The trailing wheel of a robotic mower is hollow and made in two halves. The inner half holds the bearings; this is the outer half, which closes the wheel and forms half its tread. Distances are from the joint between the halves, along the axle.

- The other half is 75 mm across at the joint. The treads must meet flush.
- It has a collar 71.2 mm across that enters this half by 5 mm, with a bead 72.2 mm across between 2.9 and 3.3 mm.
- A bearing boss, 27.4 mm across, reaches 9 mm into this half. The axle's nut reaches 18.2 mm.
- Load: up to 110 N on the tread, possibly all on this half.
- The wheel also scrubs sideways when it swivels on turf.
- Closed by hand after the nut is tightened. No grass may get in.
- 50,000 a year.

A hand-closed joint over a round bead needs a plastic that stretches and recovers. Polypropylene does, and wet grass does not harm it. The half is injection moulded as a plain bowl.

The bead is 0.4 mm larger in radius than the 35.7 mm mouth. Closing the wheel therefore stretches the rim by 0.4 / 35.7 = 1.1 percent, until the bead drops into a groove. The groove is 0.45 mm deep, and a step so small can be stripped off a core without slides, as it stretches the rim by only 1.3 percent. A square edge toward the joint would catch on the core and shear, so that edge slopes by 45 degrees, from a radius of 35.7 mm at 2.4 mm to 36.15 mm at 2.85 mm. The bead fits behind it with 0.1 mm of play, but a slope holds it less firmly than a square edge, so the pull that opens the wheel must be tried on the first mouldings. Only about 1.1 mm of rim is left outside the groove, but the other half's collar backs it from inside.

Beyond the joint the tread is 3.6 mm thick. The edge is rounded by 14 mm, so that the wheel slides over turf when it swivels and does not dig in. The side wall is 2.5 mm thick and its inside lies at 19.0 mm, 0.8 mm clear of the nut.

CAD program (FreeCAD, mm):

```python
"""Caster cover."""

import math
import FreeCAD as App
import Part
from FreeCAD import Vector

CASTER_R = 37.5
CASTER_HALF = 21.5


def turned(profile):
    """A profile of (radius, z) revolved about the upright axis."""
    points = [Vector(r, 0, z) for r, z in profile]
    face = Part.Face(Part.makePolygon(points + points[:1]))
    return face.revolve(Vector(0, 0, 0), Vector(0, 0, 1), 360)


def caster_section(inset, z0):
    """Half of the caster wheel's rounded section, or the room that lies inset inside it."""
    top = CASTER_HALF - 0.7 * inset
    radius = 14 - inset
    foot = Vector(CASTER_R - inset, 0, z0)
    corner = Vector(CASTER_R - inset - 1.6, 0, top)
    turn = math.atan2(top - z0, 1.6)
    reach = radius * math.tan(turn / 2)

    # The arc runs tangent from the sloping side into the flat top
    start = corner + Vector(math.cos(turn), 0, -math.sin(turn)) * reach
    end = corner - Vector(reach, 0, 0)
    centre = end - Vector(0, 0, radius)
    middle = centre + Vector(math.sin(turn / 2), 0, math.cos(turn / 2)) * radius

    bottom_axis, top_axis = Vector(0, 0, z0), Vector(0, 0, top)
    wire = Part.Wire([
        Part.makeLine(bottom_axis, foot),
        Part.makeLine(foot, start),
        Part.Arc(start, middle, end).toShape(),
        Part.makeLine(end, top_axis),
        Part.makeLine(top_axis, bottom_axis),
    ])
    return Part.Face(wire).revolve(Vector(0, 0, 0), Vector(0, 0, 1), 360)


part = caster_section(0, 0)
# The groove's edge toward the joint slopes, so that the moulding strips off its core
part = part.cut(caster_section(3.6, 0))
part = part.cut(turned([(0, 0), (35.7, 0), (35.7, 2.4), (36.15, 2.85), (36.15, 3.35), (35.3, 5.2), (0, 5.2)]))

result = part
Part.show(result)
```
